- Presses a friction washer in a robot's hinge, and passes the drag on to the hinge's cheek.
- Datum: the washer's rubbing face, 15 to 26 mm in diameter.
- Cheek: a hexagonal hole, 27.4 mm across flats. In the thinnest cheek, 4 mm of steel, it starts 4.5 from the datum. The part must slide in it and not turn.
- Springs: three disc springs, 20 × 8.2 mm, 3.5 high as set and 4.65 when free. The lowest stands on its outer edge.
- A screw head or hub, 13 to 16 mm wide, presses on the springs at 6.5 from the datum, and can be screwed in 0.8 further as the hinge's washers wear.
- An 8 mm pin runs through the middle.
- Force 1,200 N; drag 3.7 N m. Dry, and turned by hand a few times a day.
- 400 a year, four to a robot.

The hole asks for a hexagon, and 27 mm bar comes as one, so only the ends and the bore need turning. 6061-T6 is hard anodised, because bare aluminium would wear under the washer.

The length is 7.5 mm, which puts 3 mm of it inside the thin steel cheek, about 1.7 of that with full corners, to carry the drag. The 0.4 mm of play lets it slide as the washer wears.

A pocket 20.4 mm wide and 4.5 deep centres the springs. It leaves a 3 mm floor, so floor and set springs together make the 6.5 mm to the screw head. The lowest spring's edge stands at 20 mm diameter, right above the washer's ring, so the floor is squeezed more than bent.

The bore is 8.1. The corners are chamfered at 30 degrees at both ends, which helps the bush into its hole.

The model, in OpenSCAD:

```openscad
// Thrust bush.

$fn = 96;

BUSH_AF = 27;
BUSH_L = 7.5;
BUSH_FLOOR = 3;
BUSH_BORE = 8.1;
BUSH_SEAT = 20.4;

eps = 0.01;

// The thrust bush's section; a flat faces Y.
module bush_hexagon() {
    circle(r = BUSH_AF / 2 / cos(30), $fn = 6);
}

// The thrust bush's turned blank, whose corners are chamfered at 30 degrees to the face.
module bush_blank() {
    r = BUSH_AF / 2 - 0.2;
    reach = 3;
    rise = reach * tan(30);
    rotate_extrude()
        polygon([
            [0, 0],
            [r, 0],
            [r + reach, rise],
            [r + reach, BUSH_L - rise],
            [r, BUSH_L],
            [0, BUSH_L]
        ]);
}

difference() {
    intersection() {
        translate([0, 0, -eps])
            linear_extrude(BUSH_L + 2 * eps)
                bush_hexagon();
        bush_blank();
    }
    translate([0, 0, -eps])
        cylinder(d = BUSH_BORE, h = BUSH_L + 2 * eps);
    translate([0, 0, BUSH_FLOOR])
        cylinder(d = BUSH_SEAT, h = BUSH_L - BUSH_FLOOR + eps);
}
```
